This body binds six motor coils to their aluminium bar, insulates them and carries 88 N of thrust along the row.

Datum: the bar's front face, mid-length, at the coils' mid-plane, in mm.
- Bar: 115 long. Slot 6 deep, 8 high, with a bay 16 wide at x 16.5, up to z 10.3, 3 mm corners.
- Link board: 0.8 thick, on the slot's floor, 0.2 clear of the walls.
- Lead hole: 7 mm, through the slot's floor behind the board, at x 16.5, z 6.85. The leads are soldered to the board there after casting, so it has to stay free of resin.
- Coils: 18.2 x 37 x 5.7, outer corners 8.5, eyes 4.2 x 23 with 1.5 corners, pitch 18.67, centres 14 forward. Two wire tails each, at z ±2.5, reach the board.
- Thermistor: 3 mm disc on 4 mm legs from the board, x 18.67, z 1.35.
- Magnets: faces at z ±3.65; keep 0.4 clear. A steel wall stands 34 forward; keep 0.5 clear.

Coils reach 100 °C. 300 a year.

The wires, eyes and gaps have to be filled without voids, so I pot the soldered winding in epoxy under vacuum, with the bar as part of the mould. The board's top edge leaves a 0.2 mm slit into the lead hole, so a silicone plug must fill that hole from behind during the pour. Nothing is screwed to the coils.

The blade is 6.3 mm thick: 5.7 of coil and a skin of 0.3 on each face. That leaves 0.5 mm to each magnet. Past the coils' tips the resin continues for 0.8 mm, so the blade ends 33.3 mm forward and clears the steel wall by 0.7.

Resin fills the eyes and the 0.47 mm between coils, which makes the row one plate. It surrounds the thermistor in the gusset between two coils, where it senses the winding closely.

At the root the casting fills the slot and bay in front of the board, 5.2 mm deep. The slot's two long walls alone, less the bay's opening, give about 1,100 mm² of bond, so 88 N is only 0.08 MPa in shear.

The part in FreeCAD (millimetres):

```python
"""Coil casting. The brief's datum is at x 0, y 17, z 18.65 here, and forward is -y."""

import FreeCAD as App
import Part
from FreeCAD import Vector

WIDTH = 115
BED_Z = 8
POLE_PITCH = 14
COILS = 6
YOKE_T = 3.5
MAGNET_T = 4
AIR_GAP = 0.5
NEST_DEPTH = 0.5
COIL_W, COIL_L, COIL_T, COIL_BUILD, COIL_EYE_R = 18.2, 37, 5.7, 7, 1.5
COIL_Y = 3
TAIL_L = 2.8
TAIL_Z = 2.5
WIRE_D = 0.56
SKIN, RIM = 0.3, 0.8  # epoxy over the coils' faces and tips
BAR_Y = 17
BAR_SLOT_Y = 23
BAR_SLOT_H = 8
LINK_T, TAB_W, TAB_H, TAB_R = 0.8, 16, 10.3, 3
LEAD_X = 16.5
BEAD_D, BEAD_Z, BEAD_STAND, BEAD_LEGS = 3, 1.35, 4, 1.2  # thermistor in the gusset between two coils
COIL_PITCH = POLE_PITCH * 4 / 3
FORCER_L, BLADE_T, LINK_Y = WIDTH, COIL_T + 2 * SKIN, BAR_SLOT_Y - LINK_T
SPINE_H = BLADE_T + 2 * (AIR_GAP + MAGNET_T - NEST_DEPTH)
MOTOR_Z = BED_Z + YOKE_T + SPINE_H / 2


def row(count, pitch, middle=0):
    return [middle + (i - (count - 1) / 2) * pitch for i in range(count)]


COIL_PLACES = [Vector(x, COIL_Y, MOTOR_Z) for x in row(COILS, COIL_PITCH)]


def rounded_block(width, length, height, radius):
    """A block centred on the origin, with its upright edges rounded."""
    block = Part.makeBox(width, length, height, Vector(-width / 2, -length / 2, -height / 2))
    return block.makeFillet(radius, [e for e in block.Edges if abs(e.CenterOfMass.z) < 1e-6])


def make_tail(z):
    y, r = LINK_Y - COIL_Y, WIRE_D / 2
    x = TAIL_L / 2 - r
    a, b = Vector(-x, y, z - r), Vector(x, y, z - r)
    c, d = Vector(x, y, z + r), Vector(-x, y, z + r)
    outline = Part.Wire([
        Part.LineSegment(a, b).toShape(),
        Part.Arc(b, Vector(x + r, y, z), c).toShape(),
        Part.LineSegment(c, d).toShape(),
        Part.Arc(d, Vector(-x - r, y, z), a).toShape(),
    ])
    return Part.Face(outline).extrude(Vector(0, -COIL_BUILD / 2, 0))


def make_coil():
    coil = rounded_block(COIL_W, COIL_L, COIL_T, COIL_EYE_R + COIL_BUILD)
    coil = coil.cut(rounded_block(COIL_W - 2 * COIL_BUILD, COIL_L - 2 * COIL_BUILD, COIL_T, COIL_EYE_R))
    # the wire's two tails lie along their pads
    return coil.fuse([make_tail(-TAIL_Z), make_tail(TAIL_Z)]).removeSplitter()


def make_link_room():
    """The room in the coil bar."""
    depth = LINK_Y - BAR_Y
    bar = Part.makeBox(FORCER_L, depth, BAR_SLOT_H, Vector(-FORCER_L / 2, BAR_Y, MOTOR_Z - BAR_SLOT_H / 2))
    tab = Part.makeBox(TAB_W, depth, TAB_H, Vector(LEAD_X - TAB_W / 2, BAR_Y, MOTOR_Z))
    corners = [e for e in tab.Edges
               if abs(e.CenterOfMass.y - (BAR_Y + depth / 2)) < 1e-6 and e.CenterOfMass.z > MOTOR_Z + TAB_H / 2]
    return bar.fuse(tab.makeFillet(TAB_R, corners))


def make_thermistor():
    z = MOTOR_Z + BEAD_Z
    bead = Part.makeCylinder(BEAD_D / 2, BEAD_D / 2, Vector(COIL_PITCH, LINK_Y - BEAD_STAND, z - BEAD_D / 4))
    legs = [Part.makeCylinder(0.25, BEAD_STAND, Vector(x, LINK_Y, z), Vector(0, -1, 0))
            for x in row(2, BEAD_LEGS, COIL_PITCH)]
    return bead.fuse(legs)


coil = make_coil()
inserts = [coil.translated(p) for p in COIL_PLACES] + [make_thermistor()]

blade_l = BAR_Y - COIL_Y + COIL_L / 2 + RIM
casting = Part.makeBox(FORCER_L, blade_l, BLADE_T, Vector(-FORCER_L / 2, BAR_Y - blade_l, MOTOR_Z - BLADE_T / 2))
casting = casting.fuse(make_link_room()).removeSplitter()
casting = casting.cut(inserts)

result = casting
Part.show(result)
```
